There are four round ports in the flanks of our drone's body, each a plain 7 mm hole through a flat wall 1.5 mm thick. Each needs a closure that keeps out rain and dust to IP55.

It should go in from outside by thumb, stay put under vibration, and come out again without damage to the wall. No tool or loose hardware, please. The hole has no thread, groove or chamfer, and its diameter and the wall's thickness may each vary by about 0.1 mm. The aircraft stands outdoors all year. That makes 80,000 pieces a year.

A plain hole with some tolerance suits an elastic plug that seals by its own squeeze. Silicone stays soft in cold and sun.

The neck is 7.4 mm across in the 7 mm hole, so it is still squeezed when the hole is 0.1 mm large. A 10 mm flange, 0.8 mm thick, stops it outside. Behind the wall a bead of 8.2 mm holds it. Flange and bead are 1.6 mm apart, which takes a wall 0.1 mm over size.

The bead tapers to 6.6 mm at its tip, which finds the hole and spreads the load as the thumb pushes. The plug is hollow from behind, 5 mm across, so the neck can fold inward on its way in and out.

It is pressed in a mould. The bead is an undercut, but the rubber stretches off it, so no slides are needed.

The part in OpenSCAD (millimetres):

```openscad
// Port plug.

$fn = 96;

FRAME_WALL = 1.5;
PORT_D = 7;
PLUG_D = 10;

r = PORT_D / 2 + 0.2;

// A solid of revolution about z, from (radius, height) points.
module turned(profile) {
    rotate_extrude()
        polygon(profile);
}

turned([
    [0, 0.8],
    [0, -0.4],
    [r - 1.2, -0.4],
    [r - 1.2, -2.8],
    [r - 0.4, -2.8],
    [r + 0.4, -1.9],
    [r + 0.4, -FRAME_WALL - 0.1],
    [r, -FRAME_WALL - 0.1],
    [r, 0],
    [PLUG_D / 2, 0],
    [PLUG_D / 2 - 0.4, 0.8]
]);
```
